- Lifts a 24 V terminal strip off the floor of a drip tray, so that a tray full to the brim can't wet the contacts.
- Below: flat steel tray floor, with lips that end 19 mm above it.
- Above: the strip, 24 wide and 164 long, on feet at both ends.
- Two M4 × 40 screws, 152 apart on the centre line, pass down through the strip's 6 mm feet, this part and the 1 mm tray into threads underneath. They need at least 6 mm of grip there. Whatever is screwed through the tray is bedded in silicone sealant, so that the holes don't leak.
- Load: the screws' clamping, and plugs being pushed in and pulled out by hand at the strip's long sides, 33 mm above the tray floor.
- DI water, possibly standing for a while.
- 300 a year.

Water may stand round this part, and it sits under electrical contacts, so polypropylene suits: it doesn't corrode, soak up water or conduct. A strip sawn from sheet and drilled twice gives the whole shape.

Height is the one size that matters. At 25 mm the terminal strip stands 6 mm above the brim. The screw then passes 6 + 25 + 1 = 32 mm and has 8 mm left for the thread.

Length and width match the strip, 164 × 24, so both feet are fully supported, and the screws hold the stack down on its full width when a plug pushes it sideways. The 4.5 holes clear the M4 screws and leave nearly 10 mm of plastic at each side. I keep it solid, since a hollow would only trap water. The underside is flat, so the screws squeeze the sealant round both holes in the tray.

The model, in OpenSCAD:

```openscad
// Strip riser. Keeps the terminals above the tray's brim.

$fn = 96;

CLEAR_4 = 4.5;
SIDES = [-1, 1];
STRIP_SCREWS = 76;
STRIP_B = 24;
STRIP_FOOT = 6;
RISER_H = 25;

eps = 0.01;
size = [STRIP_B, 2 * (STRIP_SCREWS + STRIP_FOOT)];

module drill(diameter, depth) {
    translate([0, 0, -eps])
        cylinder(d = diameter, h = depth + 2 * eps);
}

difference() {
    translate([-size[0] / 2, -size[1] / 2, 0])
        cube([size[0], size[1], RISER_H]);
    for (s = SIDES)
        translate([0, s * STRIP_SCREWS, 0])
            drill(CLEAR_4, RISER_H);
}
```
